The top cover of a delivery robot carries its touch panel. Datum: robot's axis and floor, front -y, in mm.

- Side shells: top edge from z 873 at y -160 to 929 at y 90; outline supplied; seam 0.5.
- Touch panel: glass 198 x 128 x 2, body behind it 185 x 113, taped in; centre (0, 8, 941), leaning 10 degrees forward; pressed with 50 N.
- Rubber rings, bore 8, at (-150, -35) and (150, -125), in a plate with its top at z 855.
- Back sheet: face y 192, M4 nuts at x ±72, z 910, screws from behind.
- Loudspeaker: 52 square, holes 42 apart, at (100, 122), front z 930. Microphone: (-130, 185).
- Front: reaches down to the door at z 851.5; leaves x ±56 open for a camera, whose hood plugs in at (±66, -178, 878).
- Radio aerials work beneath it.
- Fitted from above; 3,000 a year.

Radio has to pass and guests lean on the screen, so this is a PC-ABS moulding with a 3 mm wall. It is tougher than plain ABS and does not screen the aerials.

The cover drops straight down, and its fixings follow that. Two tapered pegs find the rubber rings, while two lugs with slots open at the bottom slide over the M4 screws' places at the back. Pegs, lugs and loudspeaker bosses all lie along the mould's draw.

The glass sits in a recess 1.2 mm deep, on a ledge 5.3 mm wide for the tape, round an opening of 188 x 118 mm that passes the panel's body. A low bead round the recess protects the edge of the glass. The screen lies 10 degrees off the mould's draw, so a rear wall square to it would overhang by 0.2 mm (1.2 x sin 10°) and catch in the mould. The upper edge of that wall therefore stands 0.3 mm further back than its foot, which gives it 4 degrees of draft and leaves 0.4 mm of flat in front of the bead.

Thirty 3 mm holes let the loudspeaker be heard, and one more serves the microphone. The two 7 mm holes for the camera hood lie across the draw, so they are drilled after moulding.

The part in build123d (millimetres):

```python
"""Top cover."""

import math
from functools import cache
from build123d import *

SIDES = (-1, 1)
X, Y, Z = Vector(1, 0, 0), Vector(0, 1, 0), Vector(0, 0, 1)
CUT, KEEP = Mode.SUBTRACT, Mode.INTERSECT
FAR = 400  # beyond every cover
WALL, THIN_WALL = 3, 2.5  # mouldings
DRAFT = 0.6  # on ribs, tabs and bores
SEAM = 0.5  # between fixed covers
CLEAR = {3: 3.4, 4: 4.5, 5: 5.5, 6: 6.6, 8: 9}  # ISO 273 medium
PILOT = {2.9: 2.4, 4.2: 3.5}  # for thread-forming screws


def both(*points):
    """Each point and its mirror image across the middle of the robot."""
    return [(side * p[0], *p[1:]) for p in points for side in SIDES]


def grid(centre, across, along):
    return [(centre[0] + i * across / 2, centre[1] + j * along / 2) for i in SIDES for j in SIDES]


def tan(angle):
    return math.tan(math.radians(angle))


SLEEVE_D = 7
BODY_ROWS = [
    (340, 229, 230, 229, 2, 2),
    (395, 217, 212, 220, 2.5, 2.3),
    (455, 204, 195, 211, 3.5, 3),
    (515, 191, 185, 204, 5.2, 4.1),
    (575, 182, 180, 198, 7.2, 5.5),
    (638, 177, 179, 196, 8.5, 6.5),
    (700, 178, 179, 199, 8.6, 6.7),
    (765, 182, 180, 204, 8.3, 6.7),
    (830, 187, 181, 210, 8, 6.7),
    (895, 191, 182, 217, 7.7, 6.7),
    (960, 196, 183, 224, 7.5, 6.7),
]
SHOULDER = [(-160, 873), (90, 929)]  # top edge of the side shells, seen from the side
FASCIA = [(143, 851.5), (126, 851.5), (64, 866.5)]  # lower edge of the top cover over the door
BROW = [(-185, 899), (125, 932)]  # where its edge round starts, at the front and the back
BROW_R, BROW_DRAFT = 5, 1.5
SCREEN_TILT, PLATEAU = 10, (110, 76)
SCREEN = Plane((0, 8, 941), X, Z.rotate(Axis.X, SCREEN_TILT))
GLASS, GLASS_SUNK, BEZEL_W, BEZEL_H = (198, 128), 1.2, 5, 1.2
SPEAKER_AT, SPEAKER_Z, SPEAKER_PITCH = (100, 122), 930, 42
AERIAL_AT, AERIAL_D = (-55, 128), 62
MICROPHONE_AT, MICROPHONE_D = (-130, 185), 3
CARD_MARK = [(122, -48, 3), (165, -32, 3), (165, 8, 3), (122, 22, 3)]
TOP_PEGS = [(-150, -35), (150, -125)]
TOP_LUGS = both((72, 910))
HOOD_PEGS = both((66, -178.4, 878))  # on the inside of the fascia
PLATE_T = 3
SHEET_T = 2
HEAD_Z = 852
HEAD_TOP = HEAD_Z + PLATE_T
SPINE_Y = 190


def at_x(x):
    return Plane.YZ.offset(x)


def at_y(y):
    return Plane.XZ.offset(-y)


def at_z(z):
    return Plane.XY.offset(z)


def outline(points):
    """A face through corners (u, v) or (u, v, radius)."""
    turn = sum(a[0] * b[1] - b[0] * a[1] for a, b in zip(points, [*points[1:], points[0]]))
    points = points if turn > 0 else points[::-1]
    face = Face(Wire.make_polygon([(p[0], p[1], 0) for p in points]))
    for u, v, radius in (p for p in points if len(p) == 3):
        face = face.fillet_2d(radius, [face.vertices().sort_by_distance((u, v, 0))[0]])
    return face


def oblong(u0, u1, v0, v1, radius):
    return outline([(u0, v0, radius), (u1, v0, radius), (u1, v1, radius), (u0, v1, radius)])


def symmetric(half):
    """A face from the corners of its right half."""
    return outline([*half, *((-p[0], *p[1:]) for p in half[::-1] if p[0])])


def prism(face, plane, start, end):
    return Solid.extrude(plane(start) * face, plane(end).origin - plane(start).origin)


def tapered(*faces):
    return Solid.make_loft([face.outer_wire() for face in faces], ruled=True)


def rod(at, way, d, length, draft=0):
    """A pin, boss or hole that starts at a point; with draft it widens along its way."""
    plane = Plane(at, z_dir=way)
    return Solid.make_cone(d / 2, d / 2 + length * tan(draft), length, plane) if draft else Solid.make_cylinder(d / 2, length, plane)


TURNS = [math.pi / 2 + u + 0.13 * math.sin(4 * u) for u in (math.tau * k / 48 for k in range(48))]  # closer at the corners


def on_section(row, turn):
    z, half, front, back, full_front, full_back = row
    c, s = math.cos(turn), math.sin(turn)
    deep, full = (back, full_back) if s > 0 else (front, full_front)
    reach = (abs(c / half) ** full + abs(s / deep) ** full) ** (-1 / full)
    return Vector(reach * c, reach * s, z)


def outward(row, turn):
    return (on_section(row, turn + 0.001) - on_section(row, turn - 0.001)).cross(Z).normalized()


def row_at(z):
    a, b = next(pair for pair in zip(BODY_ROWS, BODY_ROWS[1:]) if z <= pair[1][0])
    return [u + (v - u) * (z - a[0]) / (b[0] - a[0]) for u, v in zip(a, b)]


def loop(points):
    return Wire([Edge.make_spline(points, periodic=True, parameters=list(range(len(points) + 1)))])


def between(ends, y, eased=False):
    (y0, z0), (y1, z1) = ends
    share = min(max((y - y0) / (y1 - y0), 0), 1)
    return z0 + (z1 - z0) * (share * share * (3 - 2 * share) if eased else share)


@cache
def top(inset=0):
    """A drafted brow on the shoulders, an edge round, and a crown that rises to the flat round the screen."""
    skirt, edge, crown = [], [], []
    for turn in TURNS:
        row = row_at(SHOULDER[0][1])
        for _ in range(2):
            row = row_at(between(SHOULDER, on_section(row, turn).Y))
        rim, out = on_section(row, turn), outward(row, turn)
        high = between(BROW, rim.Y, eased=True)
        foot, start = (rim + Z * (z - rim.Z) - out * (inset + (z - rim.Z) * tan(BROW_DRAFT)) for z in (800, high))
        arc = [start + (Z * math.sin(a) - out * (1 - math.cos(a))) * (BROW_R - inset) for a in map(math.radians, (0, 26, 52, 78))]
        flat = on_section((-inset, 1, 1, 1, 10, 10), turn)
        flat = SCREEN.from_local_coords((flat.X * PLATEAU[0], flat.Y * PLATEAU[1], flat.Z))
        skirt.append([foot, start])
        edge.append(arc)
        crown.append([arc[-1], (arc[-1] + flat) / 2 + Z * (0.09 * (flat.Z - arc[-1].Z)), flat])
    bands = [[loop(list(ring)) for ring in zip(*band)] for band in (skirt, edge, crown)]
    return Solid(Shell([Face(bands[0][0]), Face(bands[-1][-1]), *(face for rings in bands for face in Shell.make_loft(rings).faces())]))


def over_shoulder(lift=0):
    (y0, z0), (y1, z1) = SHOULDER
    return prism(outline([(-FAR, z0 + lift), (y0, z0 + lift), (y1, z1 + lift, 100), (FAR, z1 + lift), (FAR, 1100), (-FAR, 1100)]), at_x, -FAR, FAR)


def slotted_tab(x, mouth, screw, root, plane, seat, head, seat_draft=0):
    """A tab between the levels of its seat and of the screw's head, whose slot opens along the draw of the mould."""
    outward = math.copysign(1, head - seat)

    def section(v):
        more = (abs(v - mouth) - abs(screw - mouth)) * tan(DRAFT)
        near, far = seat + outward * abs(root - v) * tan(seat_draft), head + outward * more
        return Face(Wire.make_polygon([plane(level).from_local_coords((x + side * (8 + more), v)) for side, level in ((-1, near), (1, near), (1, far), (-1, far))]))

    way = math.copysign(1, root - mouth)
    slot = oblong(x - CLEAR[4] / 2, x + CLEAR[4] / 2, mouth - 5 * way, screw + 2.6 * way, 2)
    return tapered(section(mouth), section(root)) - prism(slot, plane, seat - outward, head + outward)


def pilot(at, way, screw, depth):
    """The cored hole for a thread-forming screw."""
    return rod(at, way, PILOT[screw], depth, -DRAFT)


def top_region():
    """Above the shoulders, and the fascia that comes down to the door, with a notch for the camera."""
    fascia = prism(symmetric([(FASCIA[0][0], 900), *FASCIA]), at_y, -FAR, -165)
    return over_shoulder(SEAM) + fascia - prism(symmetric([(62, 800), (56, 894, 4)]), at_y, -FAR, -165)


def bezel():
    """The bead round the screen, which stands just above the glass."""
    def ring(high, more):
        x, y = (size / 2 + more for size in GLASS)
        return SCREEN.offset(high) * oblong(-x, x, -y, y, 8 + more)

    return tapered(ring(-BEZEL_H, BEZEL_W + 1), ring(BEZEL_H, BEZEL_W - 1)) - tapered(ring(-2 * BEZEL_H, 0), ring(2 * BEZEL_H, 2))


def top_cover_moulding():
    with BuildPart() as cover:
        add(top())
        add(top(WALL), mode=CUT)
        add(top_region(), mode=KEEP)
        add(bezel())
        x, y = (size / 2 + 0.3 for size in GLASS)
        recess = [SCREEN.offset(high) * oblong(-x, x, -y, y + back, 8) for high, back in ((-GLASS_SUNK, 0), (GLASS_SUNK, 0.6))]
        add(tapered(*recess), mode=CUT)  # its rear wall leans back, by 0.3 at the flat, to leave the mould
        with BuildSketch(SCREEN):
            RectangleRounded(GLASS[0] - 10, GLASS[1] - 10, 4)
        extrude(amount=10, dir=-Z, mode=CUT)
        add([rod((*AERIAL_AT, 900), Z, AERIAL_D, 80) - top(1), prism(outline(CARD_MARK), at_z, 900, 980) - top(1)], mode=CUT)
        bosses = [(x, y, SPEAKER_Z) for x, y in grid(SPEAKER_AT, SPEAKER_PITCH, SPEAKER_PITCH)]
        pegs = [(x, y, HEAD_TOP + 2) for x, y in TOP_PEGS]
        lugs = [slotted_tab(x, z - 6, z, 960, at_y, SPINE_Y + SHEET_T, SPINE_Y + SHEET_T + THIN_WALL) for x, z in TOP_LUGS]
        add([shape & top(WALL / 2) for shape in [*(rod(at, Z, 6, 30, 1) for at in bosses), *(rod(at, Z, 9, 90, DRAFT) for at in pegs), *lugs]])
        add([rod((x, y, z - 11), Z, 7.9, 11, 1) for x, y, z in pegs])
        add([pilot(at, Z, 2.9, 30) & top(THIN_WALL) for at in bosses], mode=CUT)
        add([rod((x, y, z - 11), Z, 5.9, 100, -0.5) & top(THIN_WALL) for x, y, z in pegs], mode=CUT)
        with BuildSketch(at_z(SPEAKER_Z)):
            with Locations(SPEAKER_AT), GridLocations(7, 7, 6, 5):
                Circle(1.5)
            with Locations(MICROPHONE_AT):
                Circle(MICROPHONE_D / 2)
        extrude(amount=30, mode=CUT)
    return cover.part


with BuildPart() as cover:
    add(top_cover_moulding())
    add([rod((x, y + 1, z), -Y, SLEEVE_D, 2 * WALL) for x, y, z in HOOD_PEGS], mode=CUT)

result = cover.part
```
